Two hinged sheet-steel jaws are drawn together by a wing nut. Design the bolt that it runs on.

All lengths are from the axis about which the bolt swivels in the first jaw.
- The first jaw has a round notch of 5 mm radius about that axis, cut by a slot 4.2 mm wide and 9 mm long, of which 5.5 mm lie on the hinge's side of the axis. The bolt's head bears in the notch, and leans up to 27 degrees along the slot as the jaws open, with the nut's end toward the hinge.
- The nut is an M4 wing nut, 5.2 mm high. Its seat is at 25.2 mm with the jaws shut and 44.8 mm with them open.
- The bolt must not turn with the nut.
- A loose compression spring of 5.2 mm bore sits round it from 5.6 mm on, and should stay straight.
- Pull: 375 N. Splashes and ethanol.
- 60,000 a year.

The head has to swivel and still pull squarely, so its underside is part of a ball about the swivel axis, 5.3 mm in radius. It rests beside the slot in the notch at any lean. The head is 8.5 mm in diameter, well over the slot's 4.2 mm, with a low dome outside.

A square neck, 4 mm across flats, stands in the slot and stops the bolt from turning. I carry it on to 14 mm, because its rounded corners measure 5 mm across and guide the spring's 5.2 mm bore.

The M4 thread runs from 19 to 53 mm. With the jaws open the nut ends at 50 mm, still on full thread. 375 N over 8.8 mm² is 43 MPa, so soft C10C is strong enough. It also heads well: the ball, dome and square are struck, the shank is extruded and the thread rolled. Chrome plating protects it.

The model, in CadQuery:

```python
"""Jaw bolt. Swivels in the fixed jaw's cradle; the long square neck keeps it from turning and guides the spring."""

from math import hypot, sqrt
import cadquery as cq

PITCH = {4: 0.7, 5: 0.8, 6: 1, 8: 1.25}  # ISO metric coarse
CHAMFER = 0.5
WEB = 9.5
BOLT_D = 4
BOLT_HEAD = 8.5
BOLT_DOME = 1.3
CRADLE_R, CRADLE_DEPTH, CRADLE_PLAY = 5, 0.9, 0.1  # a notch across the jaw's back, in which the bolt's head swivels
SWIVEL = WEB + CRADLE_R - CRADLE_DEPTH
SQUARE_D, SQUARE_END, BOLT_PLAIN, BOLT_L = 5, 14, 19, 53  # from the centre of the head's ball
SLOT_W = 4.2


def bolt_head():
    """Half the head's section: a dome outside, and underneath a ball about the origin that lies on the cradle's edges."""
    ball = hypot(CRADLE_R - CRADLE_PLAY, SLOT_W / 2)
    rim = sqrt(ball ** 2 - BOLT_HEAD ** 2 / 4)
    top = rim - CHAMFER - BOLT_DOME
    dome = (BOLT_HEAD ** 2 / 4 + BOLT_DOME ** 2) / (2 * BOLT_DOME)
    x = BOLT_HEAD / 4
    return (
        cq.Workplane("XZ")
        .moveTo(0, top)
        .threePointArc((x, top + dome - sqrt(dome ** 2 - x ** 2)), (BOLT_HEAD / 2, rim - CHAMFER))
        .lineTo(BOLT_HEAD / 2, rim)
        .threePointArc((x, sqrt(ball ** 2 - x ** 2)), (0, ball))
        .close()
    )


bolt = (
    cq.Workplane("XY", origin=(0, 0, BOLT_PLAIN))
    .circle(BOLT_D / 2)
    .extrude(BOLT_L - BOLT_PLAIN)
    .faces(">Z")
    .edges()
    .chamfer(CHAMFER)
)
neck = (
    cq.Workplane("XY", origin=(0, 0, SQUARE_END))
    .circle((BOLT_D - 0.65 * PITCH[BOLT_D]) / 2)
    .extrude(BOLT_PLAIN - SQUARE_END)
)
square_length = SQUARE_END - (SWIVEL - WEB)
square = (
    cq.Workplane("XY", origin=(0, 0, SWIVEL - WEB))
    .rect(BOLT_D, BOLT_D)
    .extrude(square_length)
    .intersect(
        cq.Workplane("XY", origin=(0, 0, SWIVEL - WEB))
        .circle(SQUARE_D / 2)
        .extrude(square_length)
    )
)
head = bolt_head().revolve(360, (0, 0, 0), (0, 1, 0))

result = bolt.union(neck).union(square).union(head)
```
